Background: each end of a field gantry stands on an undercarriage that steers through a slew drive. This part joins the drive to the welded base above it. The datum is the steering axis.

Requirements:
- Sits under a frame of 80 mm square tubes, whose inner faces lie at x = ±165 and y = ±160 mm
- Slew drive below: round housing of 314 mm, eight M16 threads 30 mm deep on a 270 mm circle, the first at 22.5°; it must be centred and seat flat
- Bolts go in from above, inside the frame
- Cables pass through the drive's 130 mm bore
- Carries 9 kN on the axis and 13 kN at 425 mm to one side
- Rain that gets into the frame must run out
- An earth lead ends here on an M8 bolt
- Quantity: 4 a year

The offset load tilts the joint with 13 × 0.425 = 5.5 kN m. On eight bolts that is at most 4 × 5.5 / (8 × 0.27) = 10 kN each, easy for M16. The plate must stay flat, so I make it 20 mm thick in S355 and let the frame tubes stand close around the bolts.

It is laser-cut to 460 × 450 mm, which puts 65 mm under each tube for welding. Welding pulls a plate out of flat, so the seat is milled afterwards: 3 mm deep and 314.2 mm across, which also centres the drive. That leaves 17 mm under the bolt heads, and an M16 × 40 bolt then reaches 23 mm into the housing.

The centre is open to 130 mm, like the drive. Outside the seat, the four corners of the well are free. Three get 6.6 mm drains, and the fourth the M8 earth thread.

The part in FreeCAD (millimetres):

```python
"""Slew plate."""

from math import cos, radians, sin
import FreeCAD as App
import Part
from FreeCAD import Vector


CLEAR = {3: 3.4, 4: 4.5, 5: 5.5, 6: 6.6, 8: 9, 10: 11, 12: 13.5, 16: 17.5, 20: 22}  # clearance holes by thread


def ring(d, count, start=0):
    return [(d / 2 * cos(radians(start + 360 * k / count)), d / 2 * sin(radians(start + 360 * k / count))) for k in range(count)]


SLEW_CROSS_Y = 200
SLEW_PLATE_T = 20
SLEW_BORE = 130
SLEW_OUTER = ring(270, 8, 22.5)
SLEW_D = 314
SEAT_DEPTH = 3
SEAT_PLAY = 0.2
WELL_DRAINS = [(-135, -125), (-135, 125), (135, 125)]
BASE_EARTH = (135, -125)


def holes(shape, points, d, z0, z1):
    for x, y in points:
        shape = shape.cut(Part.makeCylinder(d / 2, z1 - z0, Vector(x, y, z0)))
    return shape


MIDDLE = [(0, 0)]

width, depth = 460, 2 * SLEW_CROSS_Y + 50
p = Part.makeBox(width, depth, SLEW_PLATE_T, Vector(-width / 2, -depth / 2, 0))
corners = [e for e in p.Edges if abs(e.CenterOfMass.z - SLEW_PLATE_T / 2) < 1e-6]
p = p.makeFillet(20, corners)
p = holes(p, MIDDLE, SLEW_BORE, 0, SLEW_PLATE_T)
p = holes(p, MIDDLE, SLEW_D + SEAT_PLAY, 0, SEAT_DEPTH)
p = holes(p, SLEW_OUTER, CLEAR[16], 0, SLEW_PLATE_T)
p = holes(p, [BASE_EARTH], 8, 0, SLEW_PLATE_T)
p = holes(p, WELL_DRAINS, CLEAR[6], 0, SLEW_PLATE_T)

result = p
Part.show(result)
```
